A skateboard's axle body rocks on this spring, which carries part of the rider and pushes the steering back to straight.

- **Datum:** the inside floor of the steel dish it stands in, on the axis of a 9.525 mm post.
- **Dish:** flat for 18.1 mm, then a 3 mm bend and a 45° wall, 2.9 mm deep and 26.3 mm across at the rim.
- **Seat above:** floor at 13.5 mm as sold, 25.2 mm across, 2.3 mm deep, with a 1 mm corner radius and a 14 mm hole through its middle.
- **Motion:** the seat tilts up to about 17°. Its unloaded edge lifts 3.6 mm while its middle keeps its height and shifts 0.4 mm sideways; the spring must not leave the seat.
- **Load:** 670 N more in a landing.
- **Adjustment:** a nut can squeeze it further.
- **Conditions:** outdoors, wet, no care.
- **Quantity:** 100,000 a year.

Staying in the seat sets the height. The seat's mouth, 2.3 mm below its floor, rises on the unloaded side from 11.2 mm to 15.0 mm at full tilt, so at least 1.5 mm must come from rubber springing back. A free height of 14.7 mm in a 13.5 mm space would give only 1.2 mm, and the spring would end 0.3 mm short of the seat. Its free height is therefore 15.5 mm, which gives 2.0 mm and keeps 0.5 mm in the seat; the nut is set to bring the seat's floor to 13.5 mm.

The spring is hard rubber, about 90 Shore A, cured in a hot mould. It is a plain barrel, 25 mm across at the top, which leaves 0.1 mm a side in the seat. Round the seat's 14 mm hole, 337 mm² of its top takes the landing at 2.0 MPa. The free wall between dish and seat is left straight, with room to bulge.

The foot copies the dish, so it beds fully from the first squeeze. The top edge is rounded 1 mm to match the seat's corner. The bore is 9.7 mm at the foot and widens with 0.5° of draft, as the outside does, to let the part leave its mould.

The part in CadQuery (millimetres):

```python
"""Lower bushing. A barrel, drawn at its free height."""

from math import radians, tan
import cadquery as cq

CUP_T = 1.52
CUP_BEND = 3
LOWER_CUP = dict(flat=21.8, slope=45)
BUSHING_D = 25
BUSHING_BORE, BUSHING_EDGE, BUSHING_DRAFT = 9.7, 1, 0.5
BUSHING_H = 15.5

# The foot sits on the inside of the cup washer, whose slope meets the drafted side at (rim, rim_z)
slope = radians(LOWER_CUP["slope"])
draft = tan(radians(BUSHING_DRAFT))
corner = LOWER_CUP["flat"] / 2 - CUP_T * tan(slope / 2)
rim = (BUSHING_D / 2 - (BUSHING_H + corner * tan(slope)) * draft) / (1 - tan(slope) * draft)
rim_z = (rim - corner) * tan(slope)

bushing = (
    cq.Workplane("XZ")
    .polyline([(0, 0), (corner, 0), (rim, rim_z), (BUSHING_D / 2, BUSHING_H), (0, BUSHING_H)])
    .close()
    .revolve(360, (0, 0, 0), (0, 1, 0))
    .faces(">Z").edges().fillet(BUSHING_EDGE)
    .faces("<Z").edges().fillet(CUP_BEND)
)

bore = cq.Workplane("XY").circle(BUSHING_BORE / 2).extrude(BUSHING_H, taper=-BUSHING_DRAFT)

result = bushing.cut(bore)
```
